A small geared motor drives the chain that pulls cassettes onto a lift. It hangs under a box-section arm and needs a mounting.

Zero is the motor shaft's axis, in the plane of the gearbox flange. The arm's side wall lies in that same plane, and its lower edge is 82 mm above the axis. The gearbox is on the arm's side of the plane, and its shaft points away from the arm. The flange is 120 mm square with a spigot of 80 mm, 10 long, and M8 threads at ±46 both ways. A 36 mm boss stands on the arm's wall straight above, centred at 186.

The chain pulls upward with 3.25 kN, 4.9 at peak, 75 mm out from the flange. Motor, gearbox and sprocket weigh 13 kg. Twenty a year.

Since flange and arm wall share a plane, one flat plate can lie against both. It is 150 mm wide, reaches 75 mm below the axis and 147 above, and overlaps the arm by 65 mm for welding. Its top stays 21 mm below the boss.

The chain's pull acts 70 mm from the plate's middle and bends it where it leaves the arm. At peak that is 4.9 × 70 = 343 N·m, or 343,000 / (150 × 10² / 6) = 137 MPa in 10 mm of S355.

The 80.3 mm hole takes the spigot, which centres the gearbox; 10 mm of plate just matches the spigot's length. Four 9 mm holes pass M8 screws from the sprocket's side.

The laser cuts the outline and the spigot's hole; the 9 mm holes are drilled. Welding follows, then paint.

CAD program (build123d, mm):

```python
"""Motor plate. Zero is on the motor shaft's axis, at the middle of the plate's thickness; Y points up, and gearbox flange and arm lie against the face at Z = 5."""

from build123d import *

THIN = 10
CLEAR = {4: 4.5, 6: 6.6, 8: 9, 10: 11, 12: 13.5, 16: 18, 20: 22}  # clearance holes
PULL_Z = 738
MOTOR_PLATE, MOTOR_PLATE_TOP, PILOT_D, FLANGE_BOLT = 150, 885, 80, 46
FLANGE_BOLTS = [(x * FLANGE_BOLT, y * FLANGE_BOLT) for x in (-1, 1) for y in (-1, 1)]

with BuildPart() as plate:
    with BuildSketch():
        with Locations((0, -MOTOR_PLATE / 2)):
            RectangleRounded(MOTOR_PLATE, MOTOR_PLATE_TOP - PULL_Z + MOTOR_PLATE / 2, 20, align=(Align.CENTER, Align.MIN))
        Circle(PILOT_D / 2 + 0.15, mode=Mode.SUBTRACT)
        with Locations(*FLANGE_BOLTS):
            Circle(CLEAR[8] / 2, mode=Mode.SUBTRACT)
    extrude(amount=THIN / 2, both=True)

result = plate.part
```
